Here is the middle step of an actuator's gear train: one piece that takes the drive from a small pinion and hands it to the output wheel. It turns freely on a fixed, hardened 3 mm pin at up to 656 rpm, greased, and carries 0.38 N m, or 1.3 N m in a jam.

Heights are from the shim it rests on; a second shim sits at 9.8 mm.
- Driver: 13 teeth, module 0.6, shift +0.4, axis 15 mm away, from -0.8 to 4.0 mm. It can float up by 0.5.
- Driven: 38 teeth, module 0.7, shift -0.4, axis 17.5 mm away, from 4.0 to 9.0 mm. Its hub below that is 10 mm across.

Both meshes are 20° spur. It should float endwise by about half a millimetre. 30,000 a year.

The centres fix the counts: 2 x 15 / 0.6 - 13 = 37 teeth on the wheel, and 2 x 17.5 / 0.7 - 38 = 12 on the pinion. Twelve teeth would be undercut, so the pinion is shifted by +0.4.

The wheel is 3.2 mm wide and stays within its driver. The pinion is 6.1 mm, longer than the 5 mm rim it drives, so the full face meshes at both ends of the 0.5 mm float. The wheel's tips stay 1 mm clear of the output hub.

Wheel and pinion are pressed as one in steel, pinion down, so no joint between them has to carry the 1.3 N m. The pinion keeps 2 mm of metal between its roots and the bore, enough to press. After hardening the bore is ground to 3.05 mm for the pin. The pinion's dedendum is 1.4 modules, to leave room if the output wheel runs slightly off centre.

The model, in build123d:

```python
"""Second gear."""

import math
from functools import cache
from build123d import *

def polar(radius, angle, centre=(0, 0)):
    return (centre[0] + radius * math.cos(math.radians(angle)), centre[1] + radius * math.sin(math.radians(angle)))


STAGES = [(0.5, 13, 39, 0.4), (0.6, 13, 37, 0.4), (0.7, 12, 38, 0.4)]
PRESSURE_ANGLE = 20
BACKLASH = 0.1
DEDENDUM, LAST_PINION_DEDENDUM = 1.25, 1.4  # in modules; the deeper root (ISO 53 profile D) clears the tips of the output gear, which runs off centre on its flat
GEAR_BORE = 3.05
SECOND_WHEEL_W = 3.2
SECOND_PINION_W = 6.1


def laid(sketch, z, way=1):
    """The sketch's face at station z, looking along +Z or -Z."""
    face = sketch.faces()[0].moved(Location((0, 0, z)))
    return face if face.normal_at().Z * way > 0 else -face


@cache
def gear_outline(stage, wheel):
    """Involute teeth with round roots, one tooth on +X."""
    module, pinion_teeth, wheel_teeth, shift = STAGES[stage]
    teeth, shift = (wheel_teeth, -shift) if wheel else (pinion_teeth, shift)
    dedendum = LAST_PINION_DEDENDUM if stage == len(STAGES) - 1 and not wheel else DEDENDUM
    alpha, pitch_r = math.radians(PRESSURE_ANGLE), module * teeth / 2
    base_r, tip_r, root_r = pitch_r * math.cos(alpha), pitch_r + module * (1 + shift), pitch_r - module * (dedendum - shift)
    half_tooth = (module * (math.pi / 2 + 2 * shift * math.tan(alpha)) - BACKLASH / 2) / (2 * pitch_r) + math.tan(alpha) - alpha
    rolls = [math.sqrt((tip_r / base_r) ** 2 - 1) * k for k in (0, 0.45, 0.75, 1)]
    flank = [(base_r * math.hypot(1, t), math.degrees(half_tooth - t + math.atan(t))) for t in rolls]
    step = 360 / teeth
    with BuildSketch() as outline:
        with BuildLine():
            for centre in (k * step for k in range(teeth)):
                rising, falling = ([polar(r, centre + side * a) for r, a in flank] for side in (-1, 1))
                Spline(*rising)
                ThreePointArc(rising[-1], polar(tip_r, centre), falling[-1])
                Spline(*falling)
                ThreePointArc(falling[0], polar(root_r, centre + step / 2), polar(base_r, centre + step - flank[0][1]))
        make_face()
    return outline.sketch


stage = 1
wheel_w = SECOND_WHEEL_W
pinion_w = SECOND_PINION_W

with BuildPart() as gear:
    extrude(laid(gear_outline(stage, True), 0), wheel_w)
    extrude(laid(gear_outline(stage + 1, False), wheel_w), pinion_w)
    Hole(GEAR_BORE / 2)

result = gear.part
```
